Three planet gears in a robot joint stand on 4 mm steel pins at 13.5 mm radius, pressed into a steel disc, and this part must hold the pins' far ends. Heights run from the disc's face: planets and washers take up 8.2 mm, the pins reach 10.7 mm, and a fixed lid lies at 11.2 mm. Between this part and the lid goes a loose hardened washer, 18 x 25 x 0.3 mm, which also covers the inner edge of the pins' ends. The lid's 17.4 mm boss comes down the middle to 7.3 mm. The planets are 20.76 mm across and must reach a ring gear of 45.5 mm bore outside and a sun on the axis. The disc offers three M3 threads, midway between the pins on a 30.5 mm circle. At peak each pin carries 1.1 kN, half of it at this end. The parts turn together at up to 187 rpm in grease; 1,000 a year.

I make back plate and posts from one piece, so there are no loose spacers to square up. It is turned from 7075-T6 bar, 38 mm across and 10.7 mm long, flush with pins 14 mm long. Bought 14 mm dowels may be 0.5 mm longer or shorter, and only 0.2 mm is free between washer and lid, so a long pin would jam there. I therefore ask the disc's designer to have the pins picked or ground to 14 mm, within 0.1 mm, before they are pressed in; the longest then still leaves 0.1 mm free.

Three 21.6 mm pockets, 8.2 mm deep, clear the planets by 0.4 mm. They break out at the rim and into the middle, where the gears have to mesh, and what stands between them is the three posts. About 0.8 mm of post remains round each screw head. The heads sink 3.8 mm into counterbores, below the face that runs under the lid.

The centre is bored to 19 mm, 0.8 mm a side clear of the lid's boss. The back plate is 2.5 mm thick, 1.8 mm between the holes' lead-in and the pins' chamfers, and half a pin's load presses 550 / (4 x 1.8) = 76 MPa into it; a pin 0.1 mm short makes that 81 MPa. The pin holes are reamed to slide over the pins, in the same set-up as the pockets.

CAD program (CadQuery, mm):

```python
"""First cage. Posts and back plate of the first carrier."""

import cadquery as cq

LEAD_IN = 0.3
EDGE = 0.2
PIN_OVER = 0.008  # a bought dowel is m6
M3 = 3
CLEAR = {M3: 3.2}  # ISO 273 fine
FIRST_NEEDLES = (4, 7, 7)
WASHER_THICK = 0.5

PLANETS = 3
FIRST_SUN, FIRST_PLANET = 0.6 * 12, 0.6 * 33  # pitch diameters
FIRST_ORBIT = (FIRST_SUN + FIRST_PLANET) / 2
PLANET_ANGLE = -90
POST_ANGLE = PLANET_ANGLE + 180 / PLANETS
FIRST_WIDTH = FIRST_NEEDLES[2]
FIRST_PIN_D = FIRST_NEEDLES[0] + PIN_OVER
END_PLAY = 0.1  # each side of a planet
PLANET_LIFT = WASHER_THICK + END_PLAY
DOWEL_PLAY = 0.005
CAGE_POCKET_D, CAGE_BORE, CAGE_CIRCLE = 21.6, 19, 30.5
FIRST_POSTS = FIRST_WIDTH + 2 * PLANET_LIFT
FIRST_COUNTERBORE, FIRST_COUNTERBORE_DEPTH = 5.8, 3.8
FIRST_CAGE_D, FIRST_CAGE_PLATE = 38, 2.5
FIRST_CAGE_LENGTH = FIRST_POSTS + FIRST_CAGE_PLATE  # flush with the pins, if these are picked or ground to 14 mm, within 0.1

# Turned ring
cage = (
    cq.Workplane("XY")
    .circle(FIRST_CAGE_D / 2)
    .circle(CAGE_BORE / 2)
    .extrude(FIRST_CAGE_LENGTH)
    .edges("%CIRCLE")
    .edges(cq.selectors.RadiusNthSelector(-1))
    .chamfer(EDGE)
    .faces(">Z")
    .edges(cq.selectors.RadiusNthSelector(0))
    .chamfer(LEAD_IN)
)

# Planet pockets, which leave the posts
cage = (
    cage.copyWorkplane(cq.Workplane("XY"))
    .polarArray(FIRST_ORBIT, PLANET_ANGLE, 360, PLANETS)
    .circle(CAGE_POCKET_D / 2)
    .cutBlind(FIRST_POSTS)
)

# Pin holes, countersunk from inside the pockets; this plane looks down, so its angles are reversed
plate_inside = cq.Plane(origin=(0, 0, FIRST_POSTS), xDir=(1, 0, 0), normal=(0, 0, -1))
cage = (
    cage.copyWorkplane(cq.Workplane(plate_inside))
    .polarArray(FIRST_ORBIT, -PLANET_ANGLE, 360, PLANETS)
    .cskHole(FIRST_PIN_D + DOWEL_PLAY, FIRST_PIN_D + 2 * LEAD_IN, 90, depth=FIRST_CAGE_LENGTH)
)

# Screw holes through the posts
cage = (
    cage.copyWorkplane(cq.Workplane("XY", origin=(0, 0, FIRST_CAGE_LENGTH)))
    .polarArray(CAGE_CIRCLE / 2, POST_ANGLE, 360, PLANETS)
    .cboreHole(CLEAR[M3], FIRST_COUNTERBORE, FIRST_COUNTERBORE_DEPTH)
)

result = cage
```
